Twenty times a year a robot's camera mast needs a front half-cover around its 50 mm core tube. Heights are above the floor. At the bottom the cover starts at 596 over a foot of 118 mm diameter, whose 111.4 mm lip rises to 602. At the top it ends under a collar at 975, whose 111.4 mm lip reaches down to 930. The rear half meets it in the mast's middle plane and sends four 2.9 mm tapping screws forward, 34 mm either side of the axis at 660 and 850. It sees paint mist and hands, but the core carries the mast's load.

A thin half-shell with inner ribs would need a costly mould for 20 pieces. Printed in PA12 powder it needs none, and the ribs come free.

The wall is 3 mm at 118 mm outside diameter, flush with the foot, and clears both lips by 0.3 mm. It is drawn to end 0.5 mm under the collar, which is too little for a raw print: powder printing holds about 0.3%, or 1.1 mm on the cover's 378.5 mm, so a long one would run 0.6 mm into the collar. Any cover longer than 378.5 mm must have its top edge sanded down to that length before it is fitted.

Two saddles, 12 mm high at 660 and 850 mm, reach in to the core's 25 mm radius. Each half stops 0.4 mm short of the middle plane. The screws therefore draw the saddles onto the core before the halves can meet, and the cover grips without a hole in the tube.

The screws cut their own thread in 2.3 mm pilot holes, just under 14 mm deep, inside the saddles. The front face stays free of screws.

The model, in CadQuery:

```python
"""Front mast cover."""

import cadquery as cq

SEAM_GAP = 0.5
WALL = 3
MAST_R = 59
MAST_LOW = 596
MAST_CORE_R = 25
MAST_CLAMP_Z = (660, 850)
MAST_CLAMP_X = 34
MAST_SEAM = 975  # the covers end where the printer's room does

PILOT = 2.3
MAST_CLAMPS = [(side * MAST_CLAMP_X, z) for z in MAST_CLAMP_Z for side in (-1, 1)]
CLAMP_GAP = 0.4


def mast_half(side):
    """Half a shell with two saddles that are drawn onto the core."""
    shell = (
        cq.Workplane("XY", origin=(0, 0, MAST_LOW))
        .circle(MAST_R)
        .circle(MAST_R - WALL)
        .extrude(MAST_SEAM - SEAM_GAP - MAST_LOW)
    )
    for z in MAST_CLAMP_Z:
        saddle = (
            cq.Workplane("XY", origin=(0, 0, z - 6))
            .circle(MAST_R - 2)
            .circle(MAST_CORE_R)
            .extrude(12)
        )
        shell = shell.union(saddle)
    half = cq.Workplane("XY", origin=(0, side * (CLAMP_GAP + MAST_R), 0)).box(
        4 * MAST_R, 2 * MAST_R, 2 * MAST_SEAM
    )
    return shell.intersect(half)


pilots = cq.Workplane("XZ").pushPoints(MAST_CLAMPS).circle(PILOT / 2).extrude(14)

result = mast_half(-1).cut(pilots)
```
